A lifting column has a head plate that rises 180 mm. Four of these parts hang from the head and keep it from swaying or turning. With four columns to a vehicle and twelve vehicles a year, that makes 192 a year.

With the head raised, and measured down from its underside in mm:
- The head offers a round seat, 30.05 across and 4 deep, with an M12 screw coming through from above and reaching 22 below the seat's floor.
- Two fixed bronze bushes, bore 30.12, lie at 220 to 250 and 298 to 328. Both must stay filled.

With the head lowered, nothing may reach more than 345 below its underside, where the vehicle's belly ends.

If the vehicle brakes hard with the load up, each part takes 1.8 kN sideways, acting 50 above the head's underside. The stretch above the bushes is open to hall air and dust.

Length follows from the bushes: 4 mm in the head's seat and 328 mm below it, 332 in all. The lower bush is then just filled at the top of the stroke. Lowered, 17 mm remain to the belly line.

At 30 mm diameter the side load bends the rod where it leaves the upper bush: 1.8 kN x 270 mm / 2,650 mm³ = 183 MPa. Hardened shaft steel carries that easily, and its hard surface suits a bronze bush. Hard chrome, 15 µm thick, keeps the open stretch from rusting and scoring the bushes.

The rod is plain bar cut to length on the lathe. One end has an M12 thread, 25 mm deep, for the head's screw. Both ends have a 1 mm chamfer, so that the rod enters seat and bushes without shaving them. It needs no shoulder: its end face stands on the floor of the seat.

The model, in CadQuery:

```python
"""Guide rod, standing on z = 0 with its thread up; the head's underside is at z = 328.

FLOOR (the underside of the vehicle's belly), HEAD_TOP, HEAD_Z and ROD_END are heights above the hall floor, with the head raised.
"""

import cadquery as cq

FLOOR = 65
STROKE = 180
HEAD_T = 25
HEAD_TOP = 615
HEAD_Z = HEAD_TOP - HEAD_T
ROD_D = 30
ROD_SEAT = 4
ROD_END = FLOOR + 17 + STROKE
PITCH = {3: 0.5, 4: 0.7, 5: 0.8, 6: 1, 8: 1.25, 10: 1.5, 12: 1.75, 16: 2, 20: 2.5}


def tapped(body, m, depth):
    """Blind threads, drilled three pitches deeper."""
    return (
        body.faces(">Z").workplane().hole(m, depth)
        .faces(">Z").workplane().hole(m - PITCH[m], depth + 3 * PITCH[m])
    )


ROD_L, ROD_THREAD = HEAD_Z + ROD_SEAT - ROD_END, 25

bar = cq.Workplane("XY").circle(ROD_D / 2).extrude(ROD_L).edges("%CIRCLE").chamfer(1)

result = tapped(bar, 12, ROD_THREAD)
```
